This piece closes the lower end of a rainproof steel wall box and carries its front cover. We need 20,000 a year.

Take depths from the inner face of the back. The side walls are 195.6 mm apart, and their front edges lie at 103.8. The back has two locating pips, 2.8 across and 0.6 high, 7 mm above the underside, at 16 and 83 to one side of centre.

The cover is a 1.2 mm panel at 103.8 to 105, weighing about 0.7 kg. It hangs by a central slot 46 wide and 3 high, and is earthed there. A rivet's tail, 6 across, stands 1.8 behind it, 33 off centre. The cover's lower edge is folded back under your piece, 2.7 below the underside, and reaches in to 92 deep. A latch 1.5 thick lies against the cover's front; its 20 mm wide hook must drop through your piece on the centreline, so that a seal below can't be drawn up.

Provide for one 2 inch and two 1-1/4 inch conduits (62.7 and 44 mm holes), with room for locknuts, and let condensation out.

A shallow tray suits the job: 1.5 mm galvanised DX51D, stamped, with four flanges 14 mm high. The rear and side flanges give faces for spot welds, and two 3 mm holes at the rear drop over the pips.

At the front a tongue 44 wide runs on 11 mm past the flange, with 1 mm of play a side in the cover's slot. It stays unpainted there to earth the cover. Its own slot, 25 x 2.5, passes the 20 x 1.5 hook but not a padlock or seal. The front flange is notched 78 wide, which clears the rivet's tail.

The 2 inch knockout sits on the centreline, 53 deep, and the two smaller ones at 34 deep, ±64. That leaves 13.4 mm of sheet between holes for locknuts. Each hangs on two 2.5 mm ties. There is also a 12.7 mm knockout. Two 4 mm holes near the front corners drain the box.

The cover's lower flange sets the depth of the 2 inch knockout. The locknut outside the box, about 75 across, reaches 90.5 deep and clears the flange by 1.5 mm. With the knockout 58 deep, the locknut would reach 95.5 and hit the flange by 3.5 mm, and the cover wouldn't shut over a 2 inch conduit.

The part in FreeCAD (millimetres):

```python
"""Bottom."""

import FreeCAD as App
import Part
from FreeCAD import Vector

BOTH = (1, -1)
X, Z = Vector(1, 0, 0), Vector(0, 0, 1)
WIDTH = 198
DEPTH = 105
T = 1.2
CONDUIT = {"2-1/2": 75.4, "2": 62.7, "1-1/2": 50.4, "1-1/4": 44, "1": 34.9}  # UL 50 knockouts
TIE_W = 2.5
CRACK = 0.1
KO_STEP = 0.3
KO_TIES = (90, 270)
PIP_UP = 7
PIP_SIDES = (16, 83)
PIP_HOLE = 3
BOTTOM_T, BOTTOM_DEPTH, BOTTOM_H = 1.5, DEPTH - 0.5 - T, 14
BOTTOM_KOS = [((53, 0), CONDUIT["2"]), *[((34, s * 64), CONDUIT["1-1/4"]) for s in BOTH], ((83, -45), 12.7)]  # room for all locknuts, the outer ones behind the cover's flange
DRAINS, DRAIN_D = [(86, s * 82) for s in BOTH], 4
TONGUE_W, TONGUE_L, TONGUE_NOTCH = 44, 11, (4, 78)
LEAD_IN = 3
LATCH_T = 1.5
HOOK_W = 20
HOOK_SLOT = (LATCH_T + 1, HOOK_W + 5)


def trough(span, length, z, h, r):
    """A block from z up to h, with its two bottom edges along y rounded."""
    box = Part.makeBox(span, length, h - z, Vector(-span / 2, -length / 2, z))
    edges = [e for e in box.Edges if e.CenterOfMass.z < z + 0.01 and abs(e.CenterOfMass.y) < 0.01]
    return box.makeFillet(r, edges)


def bent(span, length, h, t):
    """A sheet, t thick, folded up at both ends of its span with bends of inner radius t."""
    return trough(span, length, 0, h, 2 * t).cut(trough(span - 2 * t, length, t, h, t))


def rounded_plate(x, length, width, t, r):
    """A plate centred on x, with rounded corners."""
    box = Part.makeBox(length, width, t, Vector(x - length / 2, -width / 2, 0))
    return box.makeFillet(r, [e for e in box.Edges if e.BoundBox.ZLength > t / 2])


def knockout(sheet, place, d, step, t=T):
    """A disc that stands a step out of the sheet."""
    # the seams are turned away from the ties
    hole = Part.makeCylinder(d / 2, 4 * t, place - Z * (2 * t)).rotated(place, Z, 90)
    disc = Part.makeCylinder(d / 2, t, place + Z * step).rotated(place, Z, 90)
    return sheet.cut(hole).fuse(disc)


def cracks(d, ties, h):
    """The cuts right through the sheet that leave a knockout on its ties; the paint seals them."""
    base = Vector(0, 0, -h / 2)
    cuts = Part.makeCylinder((d + CRACK) / 2, h, base).cut(Part.makeCylinder((d - CRACK) / 2, h, base))
    for angle in ties:
        tie = Part.makeBox(TIE_W + CRACK, TIE_W, h, Vector(-(TIE_W + CRACK) / 2, (d - TIE_W) / 2, -h / 2))
        cuts = cuts.cut(tie.rotated(Vector(), Z, -angle))
    return cuts


def tray(depth, width, h, t=T):
    """A pan with four folded flanges and notched corners; its back is at x = 0."""
    sides = bent(width, depth - 4 * t, h, t).rotated(Vector(), Z, 90)
    ends = bent(depth, width - 4 * t, h, t)
    return sides.fuse(ends).removeSplitter().translated(Vector(depth / 2, 0, 0))


bottom = tray(BOTTOM_DEPTH, WIDTH - 2 * T, BOTTOM_H, BOTTOM_T)

# the front flange is notched for the tongue and the rivet's tail
notch_l, notch_w = TONGUE_NOTCH
bottom = bottom.cut(Part.makeBox(notch_l, notch_w, BOTTOM_H, Vector(BOTTOM_DEPTH - notch_l, -notch_w / 2, 0)))

tongue = rounded_plate(BOTTOM_DEPTH, 2 * TONGUE_L, TONGUE_W, BOTTOM_T, LEAD_IN)
tongue = tongue.cut(rounded_plate(DEPTH + LATCH_T / 2, *HOOK_SLOT, BOTTOM_T, BOTTOM_T / 2))
bottom = bottom.fuse(tongue).removeSplitter()

for (x, y), d in BOTTOM_KOS:
    place = Vector(x, y, 0)
    bottom = knockout(bottom, place, d, KO_STEP, BOTTOM_T)
    bottom = bottom.cut(cracks(d, KO_TIES, 4 * BOTTOM_T).translated(place))

holes = [Part.makeCylinder(DRAIN_D / 2, BOTTOM_T, Vector(x, y, 0)) for x, y in DRAINS]
holes += [Part.makeCylinder(PIP_HOLE / 2, BOTTOM_T, Vector(0, -side, PIP_UP), X) for side in PIP_SIDES]
bottom = bottom.cut(holes)

result = bottom.removeSplitter()
Part.show(result)
```
